- Closes one gear train of a toy car and carries the outer end of its wheel shaft.
- Datum: wheel axis at the mid-plane; s outward, y back, h up, in mm. The same cover, turned over, serves the right wheel; there h is down.
- Seats on the gear case at s 9.2; 1.7 screws at y 0, h ±9.3.
- Gears inside, by y, radius and outer end: −14.8, 5.7, s 12.85; −7.6, 5.7, s 15.8; 0, 5.9, s 15.7, with a ⌀5 hub to s 16.6. A pinion of radius 2.3 at (y −10.3, h 5.6) ends at s 10.85 and floats 0.35.
- The first two turn on ⌀1 pins that end at s 16.2 and 16.8 and need holding.
- Shaft ⌀3. A knock on the wheel, 50 N at s 24.1, puts 75 N on this bearing.
- Body flank: inner face s 17.1, with a ⌀7.3 notch round the shaft.
- The wheel's skirt, 6 inside, starts at s 19.6; its hub at s 20.7.
- Cat hair about. 400,000 a year.

The 75 N bearing load sets the material: moulded acetal, greased, can be the bearing itself. The bore is 3.1 mm across and 3.7 mm long, of which its lead-ins leave 3.3 mm to bear, so the pressure is 75 / (3 × 3.3) = 7.6 MPa. A collar, 7.2 mm across at its end, lies in the flank's notch and passes knocks to the body. Beyond it a nose 5.4 mm across reaches s 20.4, inside the wheel's skirt, which makes a long way in for hair.

The cover is an oval cup with 1.2 mm side walls. Its 1 mm roof ends at s 16.9, just inside the flank. A small bulge, to s 12.4, houses the pinion, so the whole cover need not grow to clear it.

The pins sit in 1.04 mm holes through the roof. A boss comes down to s 12.95 and leaves the short first gear 0.1 mm of end play. Two ears, 1.5 mm thick, take the screws.

The model, in CadQuery:

```python
"""Gear cover. x is the brief's y, y is its h and z is its s, from the same origin."""

import math
import cadquery as cq

THIN_WALL = 1.2
DRAFT = 0.6  # degrees
SCREW_D = 1.7
SCREW_PLAY = 0.2
CLEAR_D = SCREW_D + SCREW_PLAY
SHAFT_D = 3
MODULE = 0.4  # a pinion of module 0.3 leaves only a thin rim round its bore
STAGES = [(9, 27), (9, 27), (10, 28)]
PIN_D = 1
PIN_L = 8
MOTOR_RISE = 5.6  # the left motor lies above the axle, the right one below
CENTRES = [MODULE * (pinion + wheel) / 2 for pinion, wheel in STAGES]
SECOND_Y = -CENTRES[2]
FIRST_Y = SECOND_Y - CENTRES[1]
MOTOR_Y = FIRST_Y + math.sqrt(CENTRES[0] ** 2 - MOTOR_RISE**2)
PINION_X1 = 10.85
ROTOR_FLOAT = 0.35
FIRST_X1 = 12.85
OUTPUT_HUB_X = 16.6
OUTPUT_HUB_D = 5
END_PLAY = 0.1
FLOOR_X1 = 9.2
COVER_X0, COVER_X1, COVER_R, COVER_BULGE_R = 15.9, 16.9, 7.4, 3.9
EAR_RISE, EAR_T, EAR_D = 9.3, 1.5, 4.8
BEARING_PLAY, BEARING_D, BEARING_END_X = 0.1, 5.4, 20.4
COLLAR_D, COLLAR_X = 7.3, 19.1  # it lies in a notch of the body's flank, which takes the wheel's knocks
SLOPE = math.tan(math.radians(DRAFT))


def post(x, y, d, tip, root):
    """A round boss or core pin, d across at its tip, that grows toward its root by the draft."""
    height = abs(root - tip)
    return cq.Workplane(
        obj=cq.Solid.makeCone(
            d / 2, d / 2 + height * SLOPE, height, cq.Vector(x, y, tip), cq.Vector(0, 0, root - tip)
        )
    )


def bore(d, z0, z1, lead=0.12):
    """A through bore with a lead-in at each end."""
    return (
        cq.Workplane("XZ")
        .polyline([(0, z0), (d / 2 + lead, z0), (d / 2, z0 + lead), (d / 2, z1 - lead), (d / 2 + lead, z1), (0, z1)])
        .close()
        .revolve(360, (0, 0), (0, 1))
    )


def cover_outline(inset, z0, z1):
    r = COVER_R - inset
    return (
        cq.Workplane("XY", origin=(FIRST_Y / 2, 0, z0))
        .slot2D(2 * r - FIRST_Y, 2 * r)
        .extrude(z1 - z0, taper=DRAFT)
    )


def make_gear_cover():
    roof = PINION_X1 + ROTOR_FLOAT
    floor = cq.Workplane("XY", origin=(0, 0, FLOOR_X1))
    ears = floor.slot2D(2 * EAR_RISE + EAR_D, EAR_D, 90).extrude(EAR_T)
    ear_holes = floor.pushPoints([(0, EAR_RISE), (0, -EAR_RISE)]).circle(CLEAR_D / 2).extrude(EAR_T)
    pin_holes = (
        cq.Workplane("XY", origin=(0, 0, FIRST_X1))
        .pushPoints([(FIRST_Y, 0), (SECOND_Y, 0)])
        .circle((PIN_D + 0.04) / 2)
        .extrude(PIN_L)
    )

    cover = (
        cover_outline(0, FLOOR_X1, COVER_X1)
        .faces(">Z")
        .edges()
        .fillet(0.4)
        .union(post(MOTOR_Y, MOTOR_RISE, 2 * COVER_BULGE_R, roof + THIN_WALL, FLOOR_X1))
        .union(ears)
        .union(post(0, 0, COLLAR_D - 0.08, COLLAR_X, COVER_X0))
        .union(post(0, 0, BEARING_D, BEARING_END_X, COLLAR_X))
        .faces(">Z")
        .edges()
        .chamfer(0.3)
        .cut(cover_outline(THIN_WALL, FLOOR_X1, COVER_X0))
        .cut(post(MOTOR_Y, MOTOR_RISE, 2 * (COVER_BULGE_R - THIN_WALL), roof, FLOOR_X1))
        .union(post(FIRST_Y, 0, 2.9, FIRST_X1 + END_PLAY, COVER_X0))
    )
    for x, z in [(FIRST_Y, FIRST_X1 + END_PLAY), (SECOND_Y, COVER_X0)]:
        cover = cover.cut(
            cq.Workplane(obj=cq.Solid.makeCone(PIN_D / 2 + 0.25, PIN_D / 2, 0.25, cq.Vector(x, 0, z)))
        )
    return (
        cover.cut(pin_holes)  # the shell's flank closes these holes
        .cut(post(0, 0, OUTPUT_HUB_D + 0.3, OUTPUT_HUB_X + END_PLAY, COVER_X0))
        .cut(bore(SHAFT_D + BEARING_PLAY, OUTPUT_HUB_X + END_PLAY, BEARING_END_X, 0.2))
        .cut(ear_holes)
    )


result = make_gear_cover()
```
